A small gearmotor, which turns at 220 rpm free and at 182 rpm against the 47 N that the leg asks at most, raises a drone's landing leg through this screw, which must move a nut 29.8 mm within 10 s, pull it with 120 N and stay put when the power is off; 200 a year are needed, for use in the wet. Measured from the floor of a Ø12.2 housing bore, the motor's Ø3 shaft with its flat reaches 7 mm in, a hole for reaching a clamping screw lies at 5 mm, a 1 mm thrust washer rests on the floor, and a bush of 6 mm bore fills 13 to 18 mm, with a 6 × 12 × 4.5 mm thrust ball bearing against its inner face. The nut is 14 mm long, is tapped to suit, and its centre runs from 25.7 to 57.5 mm including overrun; a stalled motor raises the pull to 270 N.

At 182 rpm a lead of at least 0.98 mm a turn meets the 10 s. M6 × 1 gives 9.8 s, fits the bearing's 6 mm bore, and with a lead angle of 3.4° does not run back under load. Against the full 120 N the motor slows to 122 rpm, and a whole stroke would take 14.6 s.

The head passes the nut's pull to the ball bearing. Between washer and bearing there is room for 7.5 mm, so I make it 7.3 long and leave 0.2 mm of end play. It is Ø10, clear of the housing bore. A Ø3 bore, 6.5 mm deep, takes the motor shaft, and an M3 set screw 4 mm along the head grips the flat.

A plain journal of Ø5.96 runs through bearing and bush, and the thread starts where the bush ends. It is 45.5 mm long and stops 1 mm inside the nut at full overrun.

Head, journal and thread are turned in one chucking, so they run true. Type 303 stainless cuts cleanly and needs no plating in the wet.

The model, in build123d:

```python
"""Lead screw, along z. z = 0 is the head's face on the thrust washer, 1 mm out from the floor of the housing bore; the shank is journal and M6 thread.
The constants' places along the screw count from the leg's pivot, which puts the bore's floor at -38."""

from build123d import *

LEAD_D = 6
LEAD_THREAD = (-20, 25.5)
THRUST_FACE = -38
THRUST_WASHER_T = 1
HEAD_D = 10
HEAD_LENGTH = 7.3
HEAD_SCREW_X = -33
HEAD_X, SHANK_D = THRUST_FACE + THRUST_WASHER_T, LEAD_D - 0.04
ALONG = Rot(0, 90, 0)  # lays a round piece's z along x
BOTTOM = (Align.CENTER, Align.CENTER, Align.MIN)


def turned(*points):
    """A round solid about z through (radius, z) points."""
    with BuildPart() as part:
        with BuildSketch(Plane.XZ):
            with BuildLine():
                Polyline(*points, close=True)
            make_face()
        revolve(axis=Axis.Z)
    return part.part


head, shank, end = HEAD_D / 2, SHANK_D / 2, LEAD_THREAD[1] - HEAD_X
with BuildPart() as part:
    add(turned((0, 7.4), (1.5, 6.5), (1.5, 0), (head, 0), (head, HEAD_LENGTH), (shank, HEAD_LENGTH), (shank, end - 0.7), (shank - 0.7, end), (0.6, end), (0, end - 0.6)))
    with Locations(Pos(0, 0, HEAD_SCREW_X - HEAD_X) * ALONG):
        Cylinder(1.5, HEAD_D, align=BOTTOM, mode=Mode.SUBTRACT)

result = part.part
```
